- Back panel of a side cabinet in a cleanroom air shower, on the side away from the chamber. 400 a year, four per machine.
- Lengths are from the cabinet's middle, depths from its chamber face, heights from the site floor.
- The end walls' rear faces lie at depth 380 and stop 442 mm each way from the middle, where each has a lip turned 22 mm inward.
- Bottom plate at 40 mm, top plate at 2078.8.
- Inside, two partitions touch it at depth 378.8, from 348 to 367 mm each way. Decks meet it at heights 692 and 1700.
- Between partitions and decks, air pushes it outward with 780 Pa at most.
- A building wall may stand close behind, so nobody can reach this side. Outward there are 150 mm to the machine's permitted width.
- Indoors, 10 to 35 °C; the machine should stay light.

Nobody can service the cabinet from behind, so the skin is one closed sheet without openings. It is 884 mm wide and 2038.8 high, which fills the space between end walls and end plates. Both long edges fold in by 22 mm and lie against the walls' lips, where spot welds can join them.

I use 1.21 mm sheet because the partitions support it 696 mm apart. Taken as a plain membrane at 780 Pa, the bulge w follows from w³ = 3 x 0.00078 x 696⁴ / (64 x 210,000 x 1.21), or about 3 mm. There is ample room for that. Sheet of 1.52 mm would add about 4.6 kg to each cabinet.

The material is galvanised DX51D. Powder coat goes on after welding and cannot enter the laps at the flanges, so the zinc has to guard them. Laser cutting and two folds make the part without a dedicated tool.

The part in FreeCAD (millimetres):

```python
"""Outer skin. x = 0 is the cabinet's middle; y = 0 is the outer face, at depth 380, and y grows away from the chamber; z = 0 is mid-height, 1059.4 above the site floor."""

import FreeCAD as App
import Part
from FreeCAD import Vector

LIGHT = 1.21
STOUT = 1.9
TUBE = 38.1
DEPTH = 2000
HEIGHT = 2080
MODULE = DEPTH / 2
FLOOR = TUBE + STOUT
WALL_TOP = HEIGHT - LIGHT
WALL_H = WALL_TOP - FLOOR
RETURN, LIP = 58, 22
LONG_R = 3  # inside radius of the long folds
OPENING = MODULE - 2 * RETURN


def rounded_block(half_width, face_y, radius):
    """Block from the lip ends to face_y, with its two long edges at face_y rounded."""
    block = Part.makeBox(2 * half_width, face_y + LIP, WALL_H, Vector(-half_width, -LIP, -WALL_H / 2))
    edges = [e for e in block.Edges if abs(e.CenterOfMass.y - face_y) < 1e-4 and abs(e.CenterOfMass.z) < 1e-4]
    return block.makeFillet(radius, edges)


half = OPENING / 2
outside = rounded_block(half, 0, LONG_R + LIGHT)
inside = rounded_block(half - LIGHT, -LIGHT, LONG_R)
skin = outside.cut(inside)

result = skin
Part.show(result)
```
